Samarium-cobalt is strong in compression but cracks under tension, and the motor magnet of this vacuum pump spins at 48,000 rpm. Some 1,500 parts a year are needed to hold it together: the magnet is a two-pole ring, 22 mm outside (ground to h6, so up to 0.013 mm less), 15 mm inside and 25 mm long, centred lengthwise in a fixed motor core with a 26 mm bore. The part turns with the magnet in vacuum, must not divert its field, and must never touch the core, although the spindle can float 0.1 mm sideways.

The magnet must stay squeezed at full speed, so a thin titanium sleeve is shrunk round it.

- **Fit:** the bore is 21.95 mm, 0.05 mm tight. If the magnet did not give, the sleeve would be stretched to 0.05 / 22 × 114,000 = 259 MPa. The hoop forces balance, so the magnet's 3.5 mm wall would be pressed to 259 × 1.0 / 3.5 = 74 MPa. The magnet, at about 150,000 MPa, does give, which leaves 74 / (1 + 74 / 259 × 114 / 150) = 61 MPa. Spin pulls it with only about 8,400 × 55² = 25 MPa. The margin is for the loosest pair: with the smallest magnet and a bore cut to JS6 (± 0.0065 mm), 0.0305 mm of the fit is left, and the squeeze of 61 × 0.0305 / 0.05 = 37 MPa still beats the pull by 12 MPa. A bore of 21.97 mm would leave that pair only 0.0105 mm and 13 MPa, 12 MPa short of the pull. The tightest fit, 0.0565 mm, stretches the sleeve to at most 293 MPa, about a third of its yield. To pass over the magnet even then, with 0.02 mm to spare, the sleeve is heated by 0.0765 / (22 × 0.000009) = 386 °C, to about 410 °C.
- **Wall:** about 1 mm makes the outside 24 mm. That leaves 1 mm to the core, ten times the sideways float. A thicker wall would use up that gap or push the core outward.
- **Length:** 24 mm, so 0.5 mm of magnet shows at each end. The leading 1 mm of the bore is opened by 0.3 mm a side to start it over the magnet.
- **Material:** grade 5 titanium is not magnetic, so the field crosses it to the core, and its yield is about three times the highest stress. It is turned from bar.

CAD program (build123d, mm):

```python
"""Magnet sleeve."""

from build123d import *

CORE_H = 25
MAGNET_R, SLEEVE_R, SLEEVE_SHRINK = 11, 12, 0.025


def turned(points):
    """The half section through (r, z) points; a third number rounds that corner."""
    with BuildSketch(Plane.XZ) as half:
        Polygon(*[p[:2] for p in points], align=None)
        for r, z, radius in (p for p in points if len(p) == 3):
            fillet(half.vertices().sort_by_distance((r, z, 0))[0], radius)
    return half.sketch


SLEEVE = (SLEEVE_R, MAGNET_R - SLEEVE_SHRINK, CORE_H - 1)  # keeps the magnet in compression


def hoop_mouth(inner, height):
    return [(inner + 0.3, height), (inner, height - 1)]


def make_hoop(outer, inner, height):
    """A ring that is shrunk on, lead-in first."""
    with BuildPart() as hoop:
        revolve(turned([(inner, 0), (outer, 0), (outer, height), *hoop_mouth(inner, height)]))
    return hoop.part


result = make_hoop(*SLEEVE)
```
